Job: close the underside of a small servo and hold its circuit board. Heights are from the seam, z = 0, minus is down; origin at the centre in plan; mm.

The case above is 21.6 x 11.7. Eight ribs, 1.1 wide, reach down from it to z -0.4, their outer faces on a 19.3 x 9.4 outline: two on each long side, centred at x -1.9 and 4.95, and two at each end, at y ±2.15. The board is 19.2 x 9.3 x 0.8, its corners cut away round the screws, with its top at z -0.5. Parts under it need 1.2 of clear depth.

Four screws, heads 1.8 x 0.7 and shanks 1.0 x 15, enter from below at (±9.3, ±4.35). They must reach at least z 12 and must not stand out of the base. Three lead cores, 0.9 thick and 0.95 apart, leave at the +x end, centred on z -0.05, and must stand a tug.

There is 5 mm of room below the seam. The servo is used indoors, dry. 100,000 a year.

A shallow tray, so ABS from a two-plate mould, with 0.6 degrees of draft downward. It is 3.6 high: 1.0 of floor, 1.3 for the parts, then the board. Draft on the outer walls alone is not enough: left straight, the pocket, the room under the board, the screw holes and the walls of the corner reliefs would drag in the mould. They have the same 0.6 degrees, which moves no face by more than 0.03. Only the lead's notch, 0.4 deep, is straight.

The board rests on four corner ledges at z -1.3, and the case's ribs stop 0.1 above it, so it needs no screws. The same ribs fit the 19.4 x 9.5 pocket with 0.05 a side and locate the cover. A 0.2 chamfer round the pocket's mouth leads them in. But where the end ribs stand next to the screw posts, a corner radius of 0.3, as elsewhere in the pocket, would leave their square corners only 0.01, and the scatter of moulding could make them bind. Those four corners of the pocket have a radius of 0.15, which gives 0.05 there too.

Each corner is relieved 2.5 square and 0.8 high. A head 0.7 high then stays 0.1 inside the base, and its seat at z -2.8 puts the screw's tip at z 12.2. Above the seat stands solid plastic with a hole of 1.19, widening to 1.25 at the seam, which takes the clamping load straight to the seam.

The notch at +x is cut to z -0.4. With 0.3 more in the case it leaves 0.7 for the 0.9 cores, and that squeeze holds the tug.

CAD program (CadQuery, mm):

```python
"""Bottom cover. z = 0 is the base."""

import math

import cadquery as cq

LENGTH = 21.6
WIDTH = 11.7
CORNER_R = 0.7
EDGE_R = 0.25
SEAM_BREAK = 0.1
LOWER_SEAM = 3.6
DRAFT = 0.6  # degrees
WALL, PLATE = 1.1, 1.0  # upright and level walls
FINE_LEAD_IN = 0.1
SCREW_INSET = 1.5
SCREW_PITCH_X, SCREW_PITCH_Y = LENGTH - 2 * SCREW_INSET, WIDTH - 2 * SCREW_INSET
SCREW_CLEAR_D, SCREW_SEAT_D = 1.25, 1.19  # at the seam and at the head's seat; the difference is the draft
POST, INSIDE_R, FLOOR_R = 2 * SCREW_INSET, 0.3, 0.2  # from each outer face; the rooms' upright and level corners
POCKET_END_R = 0.15  # the pocket's corners next to the end ribs, whose square corners need 0.05 of play
RELIEF, RELIEF_H, RELIEF_R, BASE_EDGE_R = 2.5, 0.8, 0.6, 0.5
BOARD_Z = 2.3
BOARD_T = 0.8
BOARD_TOP = BOARD_Z + BOARD_T
CORE_D = 0.9
NOTCH_W, NOTCH_H = 3.2, 0.7  # pinches the cores, and keeps a pull off their pads
LEAD_Z = BOARD_TOP + CORE_D / 2


def room_outline(z, post=POST, end_r=INSIDE_R):
    """The inside of the case at height z, between its four screw posts. end_r: the corners at its two ends."""
    inset = (LOWER_SEAM - z) * math.tan(math.radians(DRAFT))
    x, y = LENGTH / 2 - WALL - inset, WIDTH / 2 - WALL - inset
    notch = post - WALL
    quarter = [(x, y - notch), (x - notch, y - notch), (x - notch, y)]
    half = quarter + [(-u, v) for u, v in reversed(quarter)]
    points = [cq.Vector(u, v) for u, v in half + [(-u, -v) for u, v in half]]
    radii = [end_r - inset, SCREW_INSET + inset, INSIDE_R - inset]
    radii = (radii + radii[::-1]) * 2

    outline = cq.Workplane("XY", origin=(0, 0, z))
    for i, (corner, radius) in enumerate(zip(points, radii)):
        back = (points[i - 1] - corner).normalized() * radius
        ahead = (points[(i + 1) % len(points)] - corner).normalized() * radius
        start, end = corner + back, corner + ahead
        middle = corner + (back + ahead) * (1 - math.sqrt(0.5))
        outline = outline.moveTo(start.x, start.y) if i == 0 else outline.lineTo(start.x, start.y)
        outline = outline.threePointArc((middle.x, middle.y), (end.x, end.y))
    return outline.close().val()


def drafted_room(top, floor, post=POST, end_r=INSIDE_R):
    """The room between two heights. Its walls draw in downward from the seam, so that one room runs flush into the next."""
    outlines = [room_outline(z, post, end_r) for z in (floor, top)]
    return cq.Workplane(obj=cq.Solid.makeLoft(outlines, True))


def head_relief():
    """The relief for a screw head, centred on the case's corner. Its walls draw in upward from the base."""
    outline = cq.Sketch().rect(2 * RELIEF, 2 * RELIEF).vertices().fillet(RELIEF - SCREW_INSET)
    return cq.Workplane("XY").placeSketch(outline).extrude(LOWER_SEAM, taper=DRAFT).val()


def case_block(floor):
    """The full outline of the case, from the seam down to a height."""
    outline = cq.Sketch().rect(LENGTH, WIDTH).vertices().fillet(CORNER_R)
    return (
        cq.Workplane("XY", origin=(0, 0, LOWER_SEAM))
        .placeSketch(outline)
        .extrude(floor - LOWER_SEAM, taper=DRAFT)
    )


# reliefs for the screw heads, rounded all about
relief = head_relief()
reliefs = cq.Workplane("XY").rarray(LENGTH, WIDTH, 2, 2).eachpoint(lambda loc: relief.moved(loc), True)
cover = case_block(0).cut(reliefs)
cover = (
    cover.edges()
    .filter(
        lambda e: 0.1 < e.Center().z < LOWER_SEAM - 0.1
        and (abs(e.Center().x) > LENGTH / 2 - 0.1 or abs(e.Center().y) > WIDTH / 2 - 0.1)
    )
    .fillet(RELIEF_R)
)
cover = cover.faces("<Z").edges().fillet(BASE_EDGE_R)
corners = case_block(RELIEF_H).faces("<Z").edges().fillet(EDGE_R)
cover = cover.union(corners)
cover = cover.faces(">Z").edges().chamfer(SEAM_BREAK)

# room for the board, which lies on four corner ledges with its parts below it
cover = cover.cut(drafted_room(LOWER_SEAM, BOARD_Z, end_r=POCKET_END_R))
rim = cover.faces(">Z").val().innerWires()[0]
cover = cover.newObject(rim.Edges()).chamfer(2 * FINE_LEAD_IN)
cover = cover.cut(drafted_room(BOARD_Z, PLATE, post=RELIEF + WALL))
cover = cover.faces(cq.selectors.NearestToPointSelector((0, 0, PLATE))).edges().fillet(FLOOR_R)

screw_hole = cq.Solid.makeCone(SCREW_SEAT_D / 2, SCREW_CLEAR_D / 2, LOWER_SEAM - RELIEF_H)
cover = cover.cut(
    cq.Workplane("XY", origin=(0, 0, RELIEF_H))
    .rarray(SCREW_PITCH_X, SCREW_PITCH_Y, 2, 2)
    .eachpoint(lambda loc: screw_hole.moved(loc), True)
)

# lower half of the lead's notch
cover = cover.cut(cq.Workplane("XY", origin=(LENGTH / 2, 0, LEAD_Z)).box(4 * WALL, NOTCH_W, NOTCH_H))

result = cover
```
